The motor of a steering servo reverses all the time, and the first wheel has to follow it quickly and quietly. It meets the motor's 10-tooth steel pinion: module 0.3, 20°, shift +0.4, 7.05 mm centres, ratio 3.7 : 1.

It is fixed on a steel pinion of its own. From the datum, a shoulder on that pinion, a spline rises 1.75 mm. The spline is made of ten module 0.3 teeth (shift +0.4) cut down to 3.3 mm across. The wheel must not slip on it or work loose.

Another wheel turns 0.4 mm below the shoulder, and the motor's pinion covers the height from -0.25 to 1.75 mm.

The motor stalls at 6.3 mN m and runs at 14,400 rpm, so this wheel reaches 3,890. There is grease. Once play is taken up, the gear centres may come out 0.08 mm too close. We need 30,000 a year.

Speed is high here and force is low: 6.3 mN m on a 1.5 mm pitch radius is 4.2 N. Acetal carries that, runs quietly against steel and adds little inertia, so the wheel is moulded in it.

It has 37 teeth with a shift of -0.4, to match the pinion at standard centres. It is a flat disc 1.5 mm thick, which spreads the load to 2.8 N per millimetre of face and stays inside the pinion's length at both ends.

The teeth are thinned by 0.07 mm. Centres that are 0.08 too close use up 2 x 0.08 x tan 20 = 0.058 of that, so the flanks stay free. At standard heights the tips would not: on both gears they would clear the other's roots by only 0.25 x 0.3 = 0.075 mm, and so touch bottom by 0.005. The wheel's tips and roots therefore lie 0.03 mm lower. Its tip circle is 11.40 mm across instead of 11.46 and its root circle 10.05 instead of 10.11, which leaves 0.105 - 0.08 = 0.025 mm at both places. With the shorter tips the contact ratio is still 1.35 at standard centres.

The bore copies the spline, 0.06 mm tight on its tips and flanks. The flanks carry the torque, and the press fit keeps the wheel against its shoulder. Both faces are plain, which keeps the mould simple.

CAD program (CadQuery, mm):

```python
"""First wheel."""

import math
import cadquery as cq

MESHES = [(0.3, 10, 37, 0.07), (0.3, 10, 36, 0.06), (0.3, 10, 34, 0.06), (0.4, 10, 35, 0.04)]  # the backlash comes off the wheel's teeth
PRESSURE_ANGLE, SHIFT, ROOT_FILLET = 20, 0.4, 0.3  # profile shift, plus on pinions and minus on wheels, and root radius, both in modules


def toward(start, angle, distance):
    return start[0] + distance * math.cos(math.radians(angle)), start[1] + distance * math.sin(math.radians(angle))


WHEEL_1_W = 1.5
WHEEL_1_LOWER = 0.03  # its tips and roots lie so much lower, to clear the motor pinion's at close centres
PINION_1_SEAT, WHEEL_1_TIGHT = 3.3, 0.06  # the seat is the stubs of the teeth, a spline for the wheel, tight on tips and flanks


def pinion(mesh):
    """Module, teeth, shift and thinning."""
    return MESHES[mesh][0], MESHES[mesh][1], SHIFT, 0


def wheel(mesh):
    return MESHES[mesh][0], MESHES[mesh][2], -SHIFT, MESHES[mesh][3]


def tip_r(module, teeth, shift, thinning):
    return module * (teeth / 2 + 1 + shift)


def toothed(module, teeth, shift, thinning, lower=0.0):
    """The outline of an involute gear with a tooth on +x and rounded roots; its tips and roots can lie lower than standard."""
    pitch, pressure = module * teeth / 2, math.radians(PRESSURE_ANGLE)
    base, root, tip = pitch * math.cos(pressure), pitch + module * (shift - 1.25) - lower, tip_r(module, teeth, shift, thinning) - lower
    involute = lambda a: math.tan(a) - a
    thick = module * (math.pi / 2 + 2 * shift * math.tan(pressure)) - thinning
    half = lambda r: math.degrees(thick / (2 * pitch) + involute(pressure) - involute(math.acos(min(base / r, 1))))
    on = lambda r, side, turn: toward((0, 0), turn + side * half(r), r)
    step, middle = 360 / teeth, (base + tip) / 2
    outline = cq.Workplane("XY").moveTo(*on(root, -1, 0))
    for k in range(teeth):
        turn = k * step
        outline = (
            outline.lineTo(*on(base, -1, turn))
            .threePointArc(on(middle, -1, turn), on(tip, -1, turn))
            .threePointArc(on(tip, 0, turn), on(tip, 1, turn))
            .threePointArc(on(middle, 1, turn), on(base, 1, turn))
            .lineTo(*on(root, 1, turn))
            .threePointArc(on(root, 0, turn + step / 2), on(root, -1, turn + step))
        )
    face = cq.Face.makeFromWires(outline.close().val())
    corners = [corner for corner in face.Vertices() if math.hypot(corner.X, corner.Y) < root + 0.001]
    return face.fillet2D(ROOT_FILLET * module, corners)


seat = (
    cq.Workplane("XY")
    .circle((PINION_1_SEAT - WHEEL_1_TIGHT) / 2)
    .extrude(WHEEL_1_W)
    .intersect(cq.Workplane("XY").add(toothed(*pinion(1)[:3], WHEEL_1_TIGHT)).extrude(WHEEL_1_W))
)

result = cq.Workplane("XY").add(toothed(*wheel(0), WHEEL_1_LOWER)).extrude(WHEEL_1_W).cut(seat)
```
